- Supports a folded antenna blade on the back of a detector board during launch, and lets it lift straight out afterwards.
- Datum: the board's surface, under the blade's centre line.
- The blade is 1.5 mm thick across and 1.2 mm high. Its lower edge must lie 0.8 mm above the board, to clear a strap nearby.
- The dispenser's wall is 3.1 mm above the board.
- The board is glass laminate with live tracks; no holes may be made in it here.
- The board has a large window. Its edge runs along the blade, 1 mm from the blade's centre line on the side toward the board's middle.
- Load: the blade weighs about 4 g, so 1.7 N sideways at 40 g if one rest takes it all.
- Vacuum. Eight a year.

No holes and live tracks below point to an insulating block that is glued on. Phenolic laminate insulates, bonds to the board and mills easily from sheet.

The block is 4 x 5 mm and 1.8 mm high. A notch 1.9 mm wide runs through it with its floor at 0.8 mm, the height asked for the blade. That gives the blade 0.2 mm on each side, so it doesn't jam when it lifts. The notch is 1 mm deep and guides most of the blade's 1.2 mm height, and walls of 1.55 mm stand on both sides.

The block hangs over the board's window by 1.5 mm of its 5 mm width, so the base has 4 x 3.5 = 14 mm² of glue. A side load of 1.7 N shears it with 0.12 MPa, and epoxy holds some 10 MPa. The blade itself lies wholly over the board. The top stays 1.3 mm below the dispenser's wall.

The part in CadQuery (millimetres):

```python
"""Blade rest. Bonded on the root leaf's back; the folded antenna lies in its notch"""

import cadquery as cq

CORE_Y = 40
WEB = 2.5
COVER = 1
FACE_Y = CORE_Y + WEB + COVER
LEAF_T = 1
STACK_GAP = 2.6
BASE_GAP = 1.6
YOKE_FACE = -2.4
YOKE_Y = FACE_Y + BASE_GAP + 4 * LEAF_T + 3 * STACK_GAP + YOKE_FACE
ANTENNA_AT = (-161, -56.9, -27)
ANTENNA_EDGE = [(20, 2), (70, -0.8)]
BLADE_REST = (4, 5)
BLADE_NOTCH = (1.9, 1)

floor = -ANTENNA_AT[1] - ANTENNA_EDGE[1][1] - (YOKE_Y - YOKE_FACE)
rest = (
    cq.Workplane("XY")
    .rect(*BLADE_REST)
    .extrude(floor + BLADE_NOTCH[1])
    .cut(
        cq.Workplane("XY", origin=(0, 0, floor))
        .rect(BLADE_REST[0], BLADE_NOTCH[0])
        .extrude(BLADE_NOTCH[1])
    )
)

result = rest
```
